The lower end of a cylindrical underwater instrument, used at 20 m in fresh and salt water, needs a removable closure. It lies against a flange 110 mm across with an 82 mm bore, six M3 threads 8 mm deep on a 101 mm circle, and a face O-ring, 88 mm inside and 1.5 mm thick, in the flange's own groove. An echo sounder sits centrally outside; its M10 × 1 stem, 48 mm long with an O-ring under the head, must pass through and also clamp a 35 mm thick ballast disc of 1.4 kg inside, under a 5 mm nut. Outside pressure is 0.2 MPa. Fifteen a year.

The stem sets the thickness: 48 mm less 35 for the ballast and 5 for the nut leaves 8. I take 6 mm, so that 2 mm of thread shows past the nut.

As a plate supported on the 82 mm bore, it sees 1.24 × 0.2 × (41 / 6)² = 11.6 MPa at its middle, roughly doubled by the hole there. That is small for 6061-T6, which I choose because it takes a fine sealing face and can be anodised against salt water.

It is a plain disc turned from a sawn slug, 110 mm across to match the flange, with a 0.5 mm chamfer on the outer edge. The O-ring groove is in the flange, so this side stays flat. Six 3.4 mm holes take the M3 screws. The centre is tapped M10 × 1, so the sounder holds before its nut goes on.

CAD program (OpenSCAD, mm):

```openscad
// Bottom cap.

$fn = 96;

CLEAR_3 = 3.4;
EDGE = 0.5;
CAP_SCREW_ANGLES = [0:60:300];
PORT_D = 10;
FISH_CAP_T = 6;
SINKER_D = 110;
SINKER_BOLT_R = 50.5;
eps = 0.01;

// A hole up through a plate that stands on z = 0.
module hole(d, thick) {
    translate([0, 0, -eps])
        cylinder(d = d, h = thick + 2 * eps);
}

// A cap: its sealing face at z = 0.
module cap(d, thick, bolt_r, ports) {
    difference() {
        rotate_extrude($fn = 180)
            polygon([
                [0, 0],
                [d / 2, 0],
                [d / 2, thick - EDGE],
                [d / 2 - EDGE, thick],
                [0, thick]
            ]);

        for (a = CAP_SCREW_ANGLES)
            rotate([0, 0, a])
                translate([bolt_r, 0, 0])
                    hole(CLEAR_3, thick);

        for (p = ports)
            translate(p)
                hole(PORT_D, thick);  // M10 x 1
    }
}

cap(SINKER_D, FISH_CAP_T, SINKER_BOLT_R, [[0, 0, 0]]);
```
